- Turned by fingertips to set a lens from f/2 to f/16: 96° clockwise seen from the front, plus 1° at each end. Sizes z run forward from the camera flange; angles are at f/2.
- Runs on a 35 mm body between faces at z 15.2 and z 35.42.
- The front face has seven 118° dimples, 1.2 mm across, on 19.1 mm radius, the first at 180°. A 1.5 mm ball and a spring (1.4 mm outside, 5.4 mm free, 2 N/mm) must ride in this part.
- Stop screw head at 18°, z 16.8: 3 mm across, out to 18.6 mm radius. Hand torque 1.5 N m.
- Iris drive pin at 270°, z 21.9: 2.2 mm across, out to 19.7 mm radius, fitted last from outside.
- Surrounding parts: 37.6 mm bore up to z 19, then 41.5 mm up to z 30.6. They stay up to 4 mm behind when the lens extends, and dust must not enter.

The fingers need a ring at the front, while the stop and drive pin lie far behind it. So the part is a narrow grip with a long skirt, in one piece of turned aluminium 6061-T6, black anodised.

The bore is 35.08 mm and the length leaves 0.12 mm end play. The skirt is 41.2 mm across and keeps the joint covered as the lens extends. Its last part narrows to 37.2 mm to enter the smaller bore.

A gap in that end spans the 98° of travel and meets the stop screw with 83 N at full torque. A 2.28 mm fork, open to the rear and outside, slides over the place of the drive pin.

The spring pocket is 1.6 mm wide and 5.5 mm deep. With the ball in a dimple the spring is 4.5 mm long and presses with 1.8 N.

The grip is 47 mm across. Its 73 flutes leave about 115° plain for the scale.

The model, in CadQuery:

```python
"""Aperture ring."""

from math import cos, radians, sin
import cadquery as cq

RUN = 0.04
EDGE = 0.2  # chamfer
RIB_CUTTER, RIB_DEPTH = 1.5, 0.2
PEG_HEAD_D = 3
SEAT_Z = (8.5, 14)
SHIM_T = 1.2
BODY_R, SHOULDER_Z = 17.5, SEAT_Z[1] + SHIM_T  # bears the aperture ring
STOPS, STEP, OVERTRAVEL = 6, 16, 1
CLICKS = [stop * STEP for stop in range(STOPS + 1)]
ENDS = (-OVERTRAVEL, CLICKS[-1] + OVERTRAVEL)
PEG_AT, PEG_Z = 18, SHOULDER_Z + PEG_HEAD_D / 2 + 0.1  # the stop screw, between the ends of a gap in the ring's skirt
GAP_Z = PEG_Z + PEG_HEAD_D / 2 + 0.1
DRIVE_AT, DRIVE_Z = 270, 21.9
DRIVE_HEAD_D = 2.2
FORK_W, FORK_Z = DRIVE_HEAD_D + 2 * RUN, DRIVE_Z + 1.4
RING_R, RING_Z, RING_BEVEL = 23.5, (31.5, 35.3), 22.1
RING_RIBS = [-10 - k * 3.4 for k in range(73)]
SKIRT_R, SKIRT_Z, HEM_R = 20.6, 21.5, 18.6
BALL_AT = 180
BALL_R = 19.1
POCKET_D = 1.6
POCKET_L = 5.5


def polar(r, angle):
    return r * cos(radians(angle)), r * sin(radians(angle))


def turned(*corners):
    """Revolves a half section of corners (r, z), or (r, z, chamfer)."""
    points = []
    for before, corner, after in zip(corners[-1:] + corners, corners, corners[1:] + corners):
        here = cq.Vector(*corner[:2])
        if corner[2:]:
            points += [here + (cq.Vector(*p[:2]) - here).normalized() * corner[2] for p in (before, after)]
        else:
            points.append(here)
    return cq.Workplane("XZ").polyline([(p.x, p.y) for p in points]).close().revolve(360, (0, 0, 0), (0, 1, 0))


def flutes(r, angles, z0, z1):
    return (
        cq.Workplane("XY", origin=(0, 0, z0))
        .pushPoints([polar(r - RIB_DEPTH + RIB_CUTTER / 2, a) for a in angles])
        .circle(RIB_CUTTER / 2)
        .extrude(z1 - z0)
    )


bore, (rear, front) = BODY_R + RUN, RING_Z
ring = turned((bore, SHOULDER_Z, EDGE / 2), (HEM_R, SHOULDER_Z), (HEM_R, SKIRT_Z), (SKIRT_R, SKIRT_Z, EDGE), (SKIRT_R, rear - 0.3), (RING_BEVEL, rear - 0.3),
              (RING_R, rear), (RING_R, front, EDGE), (bore, front, EDGE))
# every other rib at a time, as neighbouring cutters overlap
for ribs in (RING_RIBS[::2], RING_RIBS[1::2]):
    ring = ring.cut(flutes(RING_R, ribs, rear - 0.3, front))

fork = (
    cq.Workplane("XY")
    .box(6, FORK_W, 2 * (FORK_Z - SHOULDER_Z))
    .translate((SKIRT_R - 1, 0, SHOULDER_Z))
    .rotate((0, 0, 0), (0, 0, 1), DRIVE_AT)
)
ring = ring.cut(fork)

# the gap for the stop screw, which also keeps the ring on while the head is out of its mount
sides = []
for end, side in zip(ENDS, (-1, 1)):
    dx, dy = polar(side * PEG_HEAD_D / 2, PEG_AT + end + 90)
    sides.append([(x + dx, y + dy) for x, y in (polar(r, PEG_AT + end) for r in (bore - 1, 2 * bore))])
first, last = sides
gap = (
    cq.Workplane("XY", origin=(0, 0, SHOULDER_Z))
    .polyline([*first, *reversed(last)])
    .close()
    .extrude(GAP_Z - SHOULDER_Z)
)
ring = ring.cut(gap)

pocket = cq.Workplane("XY", origin=(*polar(BALL_R, BALL_AT), front)).circle(POCKET_D / 2).extrude(-POCKET_L)
ring = ring.cut(pocket)

result = ring
```
